- First gear stage of a toy-priced floor robot: a motor shaft must turn a crossing shaft 28 times slower.
- The motor runs at 10,500 rpm with 0.7 mN·m, and gives 3.7 mN·m if it stalls.
- Its shaft is 2 mm, knurled, and ends 9 mm from the motor's face. A fixed wall reaches 1.5 mm from that face, and the motor's own bearing boss, 6.1 mm across, 1.6 mm.
- The wheel is acetal with 28 straight teeth, module 0.5, 20° pressure angle, 3 mm wide and thinned by 0.15 mm for backlash. Its axis crosses at right angles, 9.5 mm beside the motor's axis and 9.5 mm from the motor's face.
- The thread must be right-handed, for the sense of turning.
- Free length ahead of the motor's face: 12.9 mm, where another gear begins.
- Greased once. 200,000 a year.

A ratio of 28 on 28 teeth means one start. The wheel's pitch radius is 7 mm, so 9.5 mm between axes leaves a worm of 5 mm pitch diameter, 6 mm over the thread.

The thread's lead angle is 5.7°. Across 3 mm of straight tooth that comes to 3 × tan 5.7° = 0.3 mm, for which the thinned teeth and the thread's outward-widening gaps leave room. So a plain straight-toothed wheel will run, though on a small contact.

I mould it in nylon, which runs quieter and wears less against acetal than acetal would. The mould parts along the axis, and a slide draws the bore.

It is 10 mm long and starts 2.2 mm from the motor's face, 0.7 mm clear of the wall and 0.6 mm clear of the boss. That puts the wheel's axis at 7.3 mm along it, with thread on both sides of the mesh. The shaft fills 6.8 mm of the 1.98 mm bore, and 0.9 mm of nylon remains under the thread.

CAD program (FreeCAD, mm):

```python
"""Worm. z runs along the shaft, away from the motor; z = 0 is the worm's near end, 2.2 from the motor's face."""

import math
import FreeCAD as App
import Part
from FreeCAD import Vector

LEAD_IN = 0.3
MOTOR_PRESS_D = 1.98  # bore on a motor's knurled shaft
MODULE = 0.5
BACKLASH = 0.1
WORM_D = 5
WORM_L = 10
MOTOR_FACE = 9.5
WORM_START = 2.2


def polygon(*profile):
    """A closed wire of (radius, height) points."""
    points = [Vector(r, 0, z) for r, z in profile]
    return Part.makePolygon(points + points[:1])


def revolved(*profile):
    """Revolves a profile of (radius, height) points about z."""
    return Part.Face(polygon(*profile)).revolve(Vector(0, 0, 0), Vector(0, 0, 1), 360)


def bore(d, mouth, end):
    """A straight hole with a lead-in at its mouth."""
    inward = math.copysign(LEAD_IN, end - mouth)
    return revolved((0, mouth), (d / 2 + LEAD_IN, mouth), (d / 2, mouth + inward), (d / 2, end), (0, end))


lead, root, tip = math.pi * MODULE, WORM_D / 2 - 1.25 * MODULE, WORM_D / 2 + MODULE
mesh = MOTOR_FACE - WORM_START
first = mesh - lead * math.ceil(mesh / lead + 1)
half = lambda r: lead / 4 + (r - WORM_D / 2) * math.tan(math.radians(20)) + BACKLASH / 4

helix = Part.Wire(Part.makeHelix(lead, lead, WORM_D / 2))
profile = polygon((root, -half(root)), (tip + 0.1, -half(tip + 0.1)), (tip + 0.1, half(tip + 0.1)), (root, half(root)))
turn = helix.makePipeShell([profile], True, True)

worm = Part.makeCylinder(tip, WORM_L).rotated(Vector(0, 0, 0), Vector(0, 0, 1), 45)
for k in range(math.ceil((WORM_L - first) / lead) + 1):
    worm = worm.cut(turn.translated(Vector(0, 0, first + k * lead)))
worm = worm.cut(bore(MOTOR_PRESS_D, 0, WORM_L))

result = worm
Part.show(result)
```
